A lunar rover's body is levelled by a bar that swings about an upright shaft. This part holds the shaft's bearings on the tray. Heights are from the tray floor.

- Two 15 × 28 × 7 mm bearings stand on each other from 0 to 14 mm. The floor has a 25 mm hole on the axis, and its rim carries the lower outer ring.
- The floor is 3 mm thick, with four M3 threads on a 41 mm circle, at 45° to the rover's axes.
- The shaft is 18 mm in diameter above the bearings.
- The bar's underside sweeps past at 16 mm.
- Nothing else stands within 25 mm of the axis.
- The worst load is 590 N sideways at 26 mm, with the rover about to tip on Earth.
- 2 a year are wanted.

Height is the tight dimension: the bearings end at 14 mm and the bar passes at 16. I close the top with a lip 1.5 mm thick, which leaves 0.5 mm under the bar. The lip's 25 mm opening overlaps the outer ring by 1.5 mm and clears the shaft. Bearings go in from below, and the tray then shuts them in, so no circlip is needed in the bore.

The sleeve is 34 mm outside, a 3 mm wall. The flange is 48 mm across and 3 thick, just wide enough for M3 cap heads on the 41 mm circle to sit fully on it beside the sleeve. The side load tips the post with 590 × 26 = 15,300 N·mm, about 190 N on each of the two far screws, which the threads in the tray can hold.

Turning suits it, in 6061. The bearing seat and the foot are cut in one chucking, so the shaft stands square to the tray.

CAD program (build123d, mm):

```python
"""Bar post."""

import math
from build123d import *

CLEAR = {2: 2.4, 2.5: 2.9, 3: 3.4, 4: 4.5, 5: 5.5}
LEAD = 0.4  # lead-in chamfers
SKIN = 3
BAR_BEARING = (15, 28, 7)
POST_D = 34
POST_PCD = 41
POST_ANGLES = 45


def polar(r, degrees):
    return r * math.cos(math.radians(degrees)), r * math.sin(math.radians(degrees))


DOWN = (Align.CENTER, Align.CENTER, Align.MAX)


def turned(corners):
    """A body of revolution about z through (diameter, z) corners, each with its chamfer if it has one."""
    with BuildSketch(Plane.XZ) as section:
        with BuildLine():
            Polyline(*[(c[0] / 2, c[1]) for c in corners], close=True)
        make_face()
        for d, z, size in (c for c in corners if len(c) == 3):
            chamfer(section.vertices().sort_by_distance((d / 2, z, 0))[0], size)
    revolve(section.sketch, Axis.Z)


def drilled(places, d, depth):
    with Locations(*places):
        Cylinder(d / 2, depth, align=DOWN, mode=Mode.SUBTRACT)


def bolt_circle(d, count, z, start=0):
    return [Pos(*polar(d / 2, start + 360 * k / count), z) for k in range(count)]


bore, high = BAR_BEARING[1], 2 * BAR_BEARING[2]
with BuildPart() as post:
    turned([(bore, 0, LEAD), (POST_PCD + 7, 0, LEAD), (POST_PCD + 7, SKIN, LEAD), (POST_D, SKIN), (POST_D, high + 1.5, LEAD), (bore - 3, high + 1.5), (bore - 3, high), (bore, high)])
    drilled(bolt_circle(POST_PCD, 4, SKIN, POST_ANGLES), CLEAR[3], SKIN)

result = post.part
```
